A crawler sprayer carries its electrics low in the frame, and they must draw out through the nose. Design what they stand on.

Datum: the frame's front face, the top of the track beams and the centre line.

- Two 50 mm wide track beams lie across at 450.5 and 642.5 mm back. A front bearer, 0 to 35 mm back, has its underside 208 mm up.
- Legs on top of the beams leave 425 mm between them. At the front, chassis beams pass 148 mm up, 420 mm apart.
- From the nose: control box 210 x 340 mm (6 kg), battery 190 x 320 mm (28 kg) with a 392 mm wide strap, rectifier, then two controllers and a brake chopper (5.9 kg together) up to 918 mm back. Motor brakes begin at 928 mm.
- All are held by M6 from below. Eight M4 clinch nuts, 7.9 mm across, stand out 2 mm under the control box. The chopper blows downward.
- A removable nose plate takes M6 bolts 226 mm either side of centre, 48 and 124 mm up.
- Mud and wash water. 300 a year.

One sheet of 3 mm S235, laser-cut and folded, does the job and welds straight to the beams. It is 410 mm wide outside and 404 inside, so the 392 mm strap passes between its sides.

The two beams carry the middle. Ahead of them about 425 mm would hang free, so the sides rise at the nose from 35 mm lips to 208 mm cheeks that are welded to the front bearer. Behind them 255 mm overhangs with only 5.9 kg on it, and the 35 mm lips stiffen that.

The nose plate needs something to bolt to. Flanges for it turn outward from the cheeks, because inward ones would block the way out for box and battery. They end 142 mm up, 6 mm under the chassis beams, and have holes for clinch nuts.

Two 140 x 120 mm openings under the battery let wash water out, and one of 130 x 84 mm passes the chopper's air. The first beam crosses under the two and leaves 48 mm of each open ahead of it and 42 mm behind.

The part in CadQuery (millimetres):

```python
"""Tray. x runs to the rear, from 732.5 mm behind the frame's front face; z runs up from the top of the track beams. RAIL_TOP, POST_Z and TRAY_Z count from the ground."""

import cadquery as cq

SIDES = (-1, 1)
CLEAR = {3: 3.4, 4: 4.5, 6: 6.6, 8: 9, 10: 11, 12: 13.5, 16: 17.5}  # clearance holes, by thread
CLINCH = {4: (5.4, 7.9, 2), 6: (8.7, 11, 4)}  # clinch nuts: hole, outside, height
RAIL = 35
RAIL_TOP = 423
FRONT_BEARER = (-715, 300)  # cross tube that the tank is bolted to: x, and the bolts' y
CHASSIS_FRONT = FRONT_BEARER[0] - RAIL / 2
BEAM = 50
POST_Z = 155
TRAY_Z = POST_Z + BEAM / 2
TRAY_REAR, TRAY_HALF, TRAY_LIP, TRAY_T = 190, 205, 35, 3
TRAY_FRONT, CHEEK_H, CHEEK_X = CHASSIS_FRONT + 2 * TRAY_T, RAIL_TOP - RAIL - TRAY_Z, (-690, -590)  # at the nose its lips rise to the front bearer
NOSE_HALF = 242
NOSE_FLANGE = (30, 142)
NOSE_BOLT_Y, NOSE_BOLT_Z = 226, (48, 124)
BATTERY_X = -285
BATTERY_SIZE = (190, 320, 175)
STRAP_BOLT = 184
STRAP_X = 44  # behind the battery's terminals and the first track beam
BOX_X = -505
BOX_BOLTS = [(a * 90, b * 114) for a in SIDES for b in SIDES]
SINKS = [(118, -135), (118, 135), (-90, 0)]
SINK_BOLTS = [(a * 45, b * 50) for a in SIDES for b in SIDES]
CHOPPER_X = 90
CHOPPER_VENT = (130, 84)
CHOPPER_BOLTS = [(a * 80, b * 50) for a in SIDES for b in SIDES]
CONVERTER, CONTACTOR, MINUS_POST, RECEIVER = (90, 70, 32), (56, 56, 62), (50, 30, 40), (70, 44, 25)
CONVERTER_AT, CONTACTOR_AT, MINUS_POST_AT, RECEIVER_AT = (-10, 77), (-48, -138), (-45, 142), (48, -138)
EAR = 7
MODULES = [(CONVERTER, CONVERTER_AT), (CONTACTOR, CONTACTOR_AT), (MINUS_POST, MINUS_POST_AT), (RECEIVER, RECEIVER_AT)]
MODULE_SCREWS = [(x + way * (size[0] / 2 + EAR), y) for size, (x, y) in MODULES for way in SIDES]
SINK_SCREWS = [*[(x + u, y + v) for x, y in SINKS for u, v in SINK_BOLTS], *[(CHOPPER_X + u, v) for u, v in CHOPPER_BOLTS]]
STRAP_BOLTS = [(BATTERY_X + STRAP_X, side * STRAP_BOLT) for side in SIDES]
NOSE_HOLES = [(side * NOSE_BOLT_Y, z) for side in SIDES for z in NOSE_BOLT_Z]  # from the tray's underside

(low, high), inner = NOSE_FLANGE, TRAY_HALF - TRAY_T
side_view = [(TRAY_FRONT, 0), (TRAY_REAR, 0), (TRAY_REAR, TRAY_LIP), (CHEEK_X[1], TRAY_LIP), (CHEEK_X[0], CHEEK_H), (TRAY_FRONT, CHEEK_H)]

channel = (
    cq.Workplane("XY", origin=(TRAY_FRONT, 0, TRAY_T))
    .box(TRAY_REAR - TRAY_FRONT, 2 * inner, CHEEK_H, centered=(False, True, False))
    .faces("<Z").edges("|X").fillet(TRAY_T)
)
tray = (
    cq.Workplane("XZ", origin=(0, TRAY_HALF, 0))
    .polyline(side_view).close()
    .extrude(2 * TRAY_HALF)
    .edges(cq.selectors.NearestToPointSelector((CHEEK_X[1], 0, TRAY_LIP))).fillet(20)
    .faces("<Z").edges("|X").fillet(2 * TRAY_T)
    .cut(channel)
)

# the flanges turn outward, so that box and battery pass between the cheeks
flange = (
    cq.Workplane("XY", origin=(0, 0, low))
    .moveTo(CHASSIS_FRONT, NOSE_HALF)
    .lineTo(CHASSIS_FRONT, inner + 2 * TRAY_T)
    .tangentArcPoint((TRAY_FRONT, inner), relative=False)
    .lineTo(TRAY_FRONT + TRAY_T, inner)
    .lineTo(TRAY_FRONT + TRAY_T, TRAY_HALF)
    .lineTo(TRAY_FRONT, TRAY_HALF)
    .tangentArcPoint((CHASSIS_FRONT + TRAY_T, TRAY_HALF + TRAY_T), relative=False)
    .lineTo(CHASSIS_FRONT + TRAY_T, NOSE_HALF)
    .close()
    .extrude(high - low)
)
tray = tray.union(flange).union(flange.mirror("XZ"))

nose_holes = (
    cq.Workplane("YZ", origin=(CHASSIS_FRONT, 0, 0))
    .pushPoints(NOSE_HOLES)
    .circle(CLINCH[6][0] / 2)
    .extrude(TRAY_T)
)
bolt_holes = (
    cq.Workplane("XY")
    .pushPoints([*[(BOX_X - x, -y) for x, y in BOX_BOLTS], *SINK_SCREWS, *STRAP_BOLTS])
    .circle(CLEAR[6] / 2)
    .extrude(TRAY_T)
)
# room for the box's clinch nuts
nut_holes = (
    cq.Workplane("XY")
    .pushPoints([(BOX_X - x, -y) for x, y in MODULE_SCREWS])
    .circle(6)
    .extrude(TRAY_T)
)
# wash water runs out here
drains = (
    cq.Workplane("XY")
    .pushPoints([(BATTERY_X, side * (BATTERY_SIZE[1] / 2 - 10) / 2) for side in SIDES])
    .rect(BATTERY_SIZE[0] - 50, BATTERY_SIZE[1] / 2 - 40)
    .extrude(TRAY_T)
    .edges("|Z").fillet(15)
)
chopper_vent = (
    cq.Workplane("XY")
    .center(CHOPPER_X, 0)
    .rect(*CHOPPER_VENT)
    .extrude(TRAY_T)
    .edges("|Z").fillet(10)
)

result = tray.cut(nose_holes).cut(bolt_holes).cut(nut_holes).cut(drains).cut(chopper_vent)
```
